- A drone's camera mount hangs on two tube rails held in rubber. This piece gives each rail end a thread, so that a screw and a large washer keep the rail from sliding out.
- Rail: aluminium tube, 12 mm outside, 10 mm inside, cut square. Its end face is the datum.
- Screw: M5 × 10, with a washer 15 mm across and 1.2 mm thick lying on the rail's end. The rubber ring round the rail sits in a 15 mm hole.
- The rail is drawn out through a snug rubber ring for service, so nothing may stand out past its outside or its end.
- Load: 5.4 kg on the two rails, stopped at 3 g along them.
- 240 a year.

Along one rail the load is 5.4 × 9.81 × 3 / 2 = 79 N. The tube's 1 mm wall can't take a thread, so a turned plug of 6061 is glued inside it, flush with the end.

It is 9.8 mm across, which leaves a 0.1 mm film of adhesive all round in the 10 mm bore. Over a length of 10 mm the bond has about 300 mm², so the load shears it at less than 0.3 MPa.

The screw reaches 10 - 1.2 = 8.8 mm into the plug, so 10 mm of length gives it thread all the way. The M5 thread runs right through: it is simple to tap, and the screw can't bottom before the washer is tight. A 0.5 mm chamfer on the inner end starts the plug in the tube. Each one is turned, tapped and parted off from bar.

The 15 mm washer can't hold the rail safely: it is no wider than the hole round the rubber ring, so it can pull through as soon as the rubber gives. The camera mount's designer is therefore asked for one 20 mm across and still 1.2 mm thick, which reaches 2.5 mm past the hole's edge all round, so that the metal stops it. The drone must not fly with the 15 mm one. The plug and the screw suit the wider washer as they are, since its thickness is the same. The model below draws only the plug.

The model, in CadQuery:

```python
"""Rail plug."""

import cadquery as cq

LEAD_IN = 0.5
RAIL_D = 12
RAIL_WALL = 1
PLUG_D = RAIL_D - 2 * RAIL_WALL - 0.2
PLUG_L = 10
PLUG_THREAD = 5


def make_rail_plug():
    """Tapped, and glued into the end of a rail; z = 0 is its outer end, flush with the rail's, and z points into the rail."""
    return (
        cq.Workplane("XY")
        .circle(PLUG_D / 2)
        .circle(PLUG_THREAD / 2)
        .extrude(PLUG_L)
        .faces(">Z")
        .edges(cq.selectors.RadiusNthSelector(-1))
        .chamfer(LEAD_IN)
    )


result = make_rail_plug()
```
